Helium must pass through a displacer, not round it. Design the sliding ring that blocks the gap.

The displacer runs in a honed stainless bore of 70 mm. Its groove is 4 mm high, with a floor of 62.7 mm diameter. A 61 × 2.5 mm rubber O-ring lies on that floor and pushes your ring outwards. The groove is open at one end until a cap is screwed on, so nothing need be stretched over a shoulder.

The displacer moves 25 mm each way, 72 times a minute, for 10,000 hours: about 2,200 km of sliding. There is no oil, only dry helium near room temperature. The pressure difference is small, but the ring has to keep touching the bore as it wears. Friction loads the motor, so press lightly. One per machine, 300 machines a year.

With no oil and 2,200 km to slide, the ring is PTFE, in a filled grade made for dry gas, since plain PTFE wears quickly.

A closed ring would resist growing as its outside wears. This one is split by a 0.5 mm saw cut, so the O-ring can keep spreading it against the bore. The O-ring also closes the back of the cut, leaving a leak path of only 0.5 × 1.5 mm.

It is turned to 70 mm outside and 67 mm inside. The 1.5 mm wall is stiff enough to turn and part off from tube. Behind it the O-ring has 2.15 mm of room for its 2.5 mm cord, a light 14% squeeze that keeps friction down.

Height is 3.9 mm in the 4 mm groove, so the ring floats freely and isn't pinched by the cap.

CAD program (OpenSCAD, mm):

```openscad
// First seal ring.

$fn = 192;

BORE1 = 70;
SEAL_H = 4;
SEAL1_ID = 67;
SEAL1_GAP = 0.5;

eps = 0.01;

module ring(inner, outer, height) {
    difference() {
        cylinder(d = outer, h = height);
        translate([0, 0, -eps])
            cylinder(d = inner, h = height + 2 * eps);
    }
}

difference() {
    ring(SEAL1_ID, BORE1, SEAL_H - 0.1);
    translate([BORE1 / 2, 0, 0])  // split, so that it follows its wear
        cube([BORE1 / 4, SEAL1_GAP, 2 * SEAL_H], center = true);
}
```
